Ahead of each elevator on a drone's front wing, something has to close the gap between the skins and hold three pin hinges, 80 pieces a year. Measured in mm along the hinge axis from the elevator's inner end, the elevator is 427 long and the hinges stand at 25, 213 and 392; each has a Ø3.2 tail that points forward and ends 19 ahead of the axis, where it is to be bonded in. The elevator's nose swings with a radius of up to 7.4 round the axis, the skins' insides are about 13 apart at the inner end and 11 at the outer end just ahead of it, and the control rod can pull 123 N on a single hinge.

The hinge tails need depth of glue more than strength, and the piece should be light, so I use 8 mm birch plywood, laser cut. It stands from 9 to 17 mm ahead of the axis. That clears the elevator's nose by 1.6 mm, and the tail, which reaches 19 mm, is gripped over the full 8 mm.

If one hinge takes the whole 123 N, its bond sees 123 / (π × 3.2 × 8) = 1.5 MPa, which epoxy in wood holds easily.

The three holes are drilled 3.4 mm, for 0.1 mm of glue all round and a little freedom to line up the hinges on a straight rod before it sets. Upper and lower edges follow the skins, so the web tapers outboard and closes the wing into a box. The laser cuts these edges square while the skins open forward, so the glue line grows from under 0.2 mm at the web's aft face to about 1 mm at its front face; it takes thickened epoxy. It is about 413 mm long and stops some 7 mm short of the elevator at each end.

The model, in OpenSCAD:

```openscad
// Elevator web. Its origin lies 13 mm ahead of the hinge axis, halfway along the elevator (213.5 mm from its inner end) and in the middle of the plywood; x runs outboard, z up.

$fn = 96;

BOND = 0.1;  // adhesive line between cut faces
SKIN_BOND = 0.16;
SKIN = 1.5;
TRAIL = 0.6;  // half the trailing edge

// The panel: x along the chord, y along the span, z through the thickness.
rows = [  // station, leading edge, trailing edge
    [470, 167, 402], [540, 150, 375], [700, 110, 325], [1020, 30, 225], [1340, -50, 125]
];
percent = [9.5, 5.5];  // % of the chord above and below it
rounds = [0.8, 0.28];  // share of the chord over which the upper and the lower side are curved

// The elevator, hinged in the panel's trailing edge.
stations = [580, 990];
chords = [56, 48];  // behind the hinge, at those ends
horn = 745;  // station
reach_forward = 50;  // from the hinge forward to the servo's shaft

HINGE_D = 3.2;
WEB = 8;  // thickness; each hinge's tail passes right through it
half = 206;  // half the web's length
ahead = 13;  // from the hinge axis forward to the middle of the web
steps = 40;  // along the web's curved edges
eps = 0.1;

function unit(v) = v / norm(v);

function slope(s, u, i) =
    let (g = s[0], a = s[i], h = u[0], b = u[i])
    a * b > 0 ? 3 * (g + h) / ((2 * h + g) * g / a + (h + 2 * g) * h / b) : 0;

// The values at a station, on a smooth curve through the rows that never overshoots them.
function through(rows, at) =
    let (
        last = len(rows) - 2,
        k = max(0, min(last, len([for (row = rows) if (row[0] <= at) 1]) - 1)),
        step = rows[k + 1][0] - rows[k][0],
        t = (at - rows[k][0]) / step,
        spans = [for (j = [max(k - 1, 0), k, min(k + 1, last)]) rows[j + 1] - rows[j]]
    )
    [for (i = [1 : len(rows[0]) - 1])
        let (p = slope(spans[0], spans[1], i), q = slope(spans[1], spans[2], i))
        (1 + 2 * t) * pow(1 - t, 2) * rows[k][i] + t * t * (3 - 2 * t) * rows[k + 1][i]
            + step * t * (1 - t) * ((1 - t) * p - t * q)];

// The aerofoil's side: an elliptic nose that runs out into a straight line to the trailing edge.
function camber(share, rounded) =
    (1 - share) * sqrt(1 - pow(max(0, 1 - share / rounded), 2));

crests = [for (rounded = rounds) max([for (k = [0 : 200]) camber(k / 200, rounded)])];

// Height of the upper (face 1) or lower (face -1) side.
function height(face, x, station) =
    let (
        edges = through(rows, station),
        length = edges[1] - edges[0],
        share = max((x - edges[0]) / length, 0),
        side = face < 0 ? 1 : 0
    )
    length * percent[side] / 100 * camber(share, rounds[side]) / crests[side] + TRAIL * share;

// A point on that side of the panel.
function spot(face, x, station) = [x, station, face * height(face, x, station)];

// z of the surface that lies depth under that side, approached in n rounds.
function inner_z(face, x, station, depth, a, b, drop = 0, n = 5) =
    n == 0 ? face * (height(face, a, b) - drop) :
    let (
        p = (height(face, a + 0.1, b) - height(face, a - 0.1, b)) / 0.2,
        q = (height(face, a, b + 0.1) - height(face, a, b - 0.1)) / 0.2,
        d = depth / norm([1, p, q])
    )
    inner_z(face, x, station, depth, x - p * d, station - q * d, d, n - 1);

function trailing(station) = through(rows, station)[1];

function hinge_x(station) =
    let (a = trailing(stations[0]) - chords[0], b = trailing(stations[1]) - chords[1])
    a + (b - a) * (station - stations[0]) / (stations[1] - stations[0]);

// The elevator's bed, its flat underside: y along the hinge from the horn, x aft.
origin = spot(-1, hinge_x(horn), horn);
outer = spot(-1, hinge_x(stations[1]), stations[1]);
normal = cross(origin - spot(-1, origin[0] - reach_forward, horn), outer - origin);
bed_z = unit(normal);
bed_x = unit(cross(outer - origin, normal));
bed_y = cross(bed_z, bed_x);

function local(p) = [(p - origin) * bed_x, (p - origin) * bed_y, (p - origin) * bed_z];
function turned(v) = bed_x * v[0] + bed_y * v[1] + bed_z * v[2];

crown = local(spot(1, origin[0], horn));
tail = local(spot(1, trailing(horn), horn));
wedge = atan((crown[2] - tail[2]) / (tail[0] - crown[0]));
ends = [for (s = stations) local(spot(-1, hinge_x(s), s))[1]];  // y at the hinge
radii = [for (s = stations)  // of the nose there
    let (c = local(spot(1, hinge_x(s), s)))
    (c[2] + c[0] * tan(wedge)) / (1 + 1 / cos(wedge))];
taper = atan((radii[1] - radii[0]) / (ends[1] - ends[0]));
middle = (ends[0] + ends[1]) / 2;
hinges = [ends[0] + 25, middle, ends[1] - 35];

// The web's place in the panel: its z axis stands square to the line that halves the wedge.
aft = turned([cos(wedge / 2), sin(wedge / 2) * sin(taper), -sin(wedge / 2) * cos(taper)]);
web_x = turned([0, cos(taper), sin(taper)]);
web_y = -aft;
web_z = cross(web_x, web_y);
web_at = origin + turned([0, middle, (radii[0] + radii[1]) / 2]) - ahead * aft;

// How far the web can reach up (face 1) or down (face -1) to the skin at x, y.
function reach(face, x, y, z = 0, n = 3) =
    n == 0 ? face * z :
    let (p = web_at + web_x * x + web_y * y + web_z * z)
    reach(face, x, y, z + inner_z(face, p[0], p[1], SKIN + SKIN_BOND, p[0], p[1]) - p[2], n - 1);

// The lowest or highest z between the skins, over the web's whole thickness.
function room(face, x) = face * min([for (way = [-1, 1]) reach(face, x, way * WEB / 2)]);

xs = [for (k = [0 : steps]) -half + 2 * half * pow(k / steps, 1.5)];

module fitted_outline() {
    polygon(concat(
        [for (x = xs) [x, room(-1, x)]],
        [for (k = [steps : -1 : 0]) [xs[k], room(1, xs[k])]]
    ));
}

// It closes the panel ahead of a control surface, and holds the hinges.
module hinge_web() {
    rotate([90, 0, 0])
        difference() {
            linear_extrude(height = WEB, center = true)
                fitted_outline();
            for (y = hinges)
                translate([(y - middle) / cos(taper), 0, 0])
                    cylinder(d = HINGE_D + 2 * BOND, h = WEB + 2 * eps, center = true);
        }
}

hinge_web();
```
